- Carries an ice dispenser under the roof of a coffee kiosk's appliance shroud, above a foam printer.
- Datum: x from the ice spout's axis, to the right; y back from the inner face of the shroud's front wall; z up from the underside of its roof. Wall and roof are 1.9 mm steel and can be welded to.
- Dispenser: 4 kg plus up to 3 kg of ice; x −275 to 45, y 45 to 280, 138 high. M4 threads in its base at x −175, −32 and 32, y 253.
- Spout: a 38 mm tube down from the dispenser at x 0, y 253. Its foot, 86 × 50, is clamped from below by the two inner screws.
- Keep clear: the printer's top at z −157; the coffee machine from y 293; an upright 50 mm hose at x −240, y 253.
- Damp air. Annual need: 60.

Between printer and roof there are 157 mm, and the dispenser takes 138. That rules out a frame under it, so the shelf is a single 1.9 mm sheet, bent once: a floor welded to the front wall, and a rear leg that rises 146 mm to the roof and hangs from it. The dispenser ends 6 mm below the roof, and the shelf is 11 mm above the printer.

Even with 7 kg in the middle of the 287 mm span, the stress is 69 N × 287 / 4 / (265 × 1.9² / 6) = 31 MPa.

DC01 is laser-cut, bent and coated together with the shroud it is welded to. The floor starts at x −200, 15 mm short of the hose, and the dispenser overhangs there. The rear leg ends 6 mm before the coffee machine. A 40 mm hole passes the spout with 1 mm all round, and three 4.5 mm holes take the screws.

The model, in CadQuery:

```python
"""Ice shelf, drawn in the kiosk's coordinates: the brief's datum lies at x -345, y -523.1, z 1406.1, and the axes point the same way."""

import cadquery as cq

SKIN = 1.9
BRAKE_R = 3  # inside radius of every bend on the press brake
CLEAR = {2: 2.4, 2.5: 2.9, 3: 3.4, 4: 4.5, 5: 5.5, 6: 6.6, 8: 9, 10: 11}
SHROUD_Y = (-525, 400)
SHROUD_TOP = 1408
ICE_AT = (-585, -270)
ICE_SHELF_X = (-545, -280)
ICE_SHELF_Y = -236
ICE_SHELF_Z = 1260
ICE_SPOUT_AT = (-345, ICE_AT[1])
ICE_TUBE = 38
ICE_FOOT_SCREWS = 64

OUTER_R = BRAKE_R + SKIN
ICE_SCREWS = [(ICE_SPOUT_AT[0] + dx, ICE_SPOUT_AT[1]) for dx in (ICE_FOOT_SCREWS / 2, -ICE_FOOT_SCREWS / 2)]
ICE_BIN_SCREWS = [(ICE_SHELF_X[0] + 25, ICE_AT[1])]

# The folded sheet, in profile
shelf = (
    cq.Workplane("YZ", origin=(ICE_SHELF_X[0], 0, 0))
    .moveTo(SHROUD_Y[0] + SKIN, ICE_SHELF_Z)
    .lineTo(ICE_SHELF_Y - OUTER_R, ICE_SHELF_Z)
    .tangentArcPoint((OUTER_R, OUTER_R))
    .lineTo(ICE_SHELF_Y, SHROUD_TOP - SKIN)
    .lineTo(ICE_SHELF_Y - SKIN, SHROUD_TOP - SKIN)
    .lineTo(ICE_SHELF_Y - SKIN, ICE_SHELF_Z + OUTER_R)
    .tangentArcPoint((-BRAKE_R, -BRAKE_R))
    .lineTo(SHROUD_Y[0] + SKIN, ICE_SHELF_Z + SKIN)
    .close()
    .extrude(ICE_SHELF_X[1] - ICE_SHELF_X[0])
)

# Spout and screw holes through the shelf
result = (
    shelf.copyWorkplane(cq.Workplane("XY", origin=(0, 0, ICE_SHELF_Z + SKIN)))
    .pushPoints([ICE_SPOUT_AT])
    .hole(ICE_TUBE + 2, SKIN)
    .copyWorkplane(cq.Workplane("XY", origin=(0, 0, ICE_SHELF_Z + SKIN)))
    .pushPoints(ICE_SCREWS + ICE_BIN_SCREWS)
    .hole(CLEAR[4], SKIN)
)
```
